A small tower on a moving bridge guides four upright rods, with bushes in its base and in its cap. When the rods' lower ends push crates, the cap is forced along the travel with 1.6 kN. The tower's front and back are 4 mm sheets, 82 mm apart, cut away to legs 60 mm wide and 476 high; they stand on the base and hold the cap 541 mm above it. Design what closes each of the tower's two narrow ends, so that the cap stays over the base. Each end takes half the force. A year's need is 50.

The front and back sheets are weak in just the direction of the push. Their four legs alone would bend as leaves: 400 N x 238 mm on 160 mm³ is some 600 MPa. A panel across each end turns them into a box.

The panel is a plain rectangle, 82 x 541 mm, laser cut from 4 mm S235 and welded to the base and to both sheets along its full height. Taken alone, it sees 800 x 541 / 4,480 = 97 MPa at its foot, and the sheets' legs take part of that. Being as thick as its neighbours, it welds evenly and comes from the same sheet.

It has no windows or holes, because the open front and back already give access to the cylinder inside.

The part in CadQuery (millimetres):

```python
"""Tower side."""

import cadquery as cq

TOWER_D = 90
TOWER_Z = (1376, 1917)
TOWER_T = 4

result = cq.Workplane("XY").box(
    TOWER_D - 2 * TOWER_T,
    TOWER_T,
    TOWER_Z[1] - TOWER_Z[0],
    centered=(True, True, False),
)
```
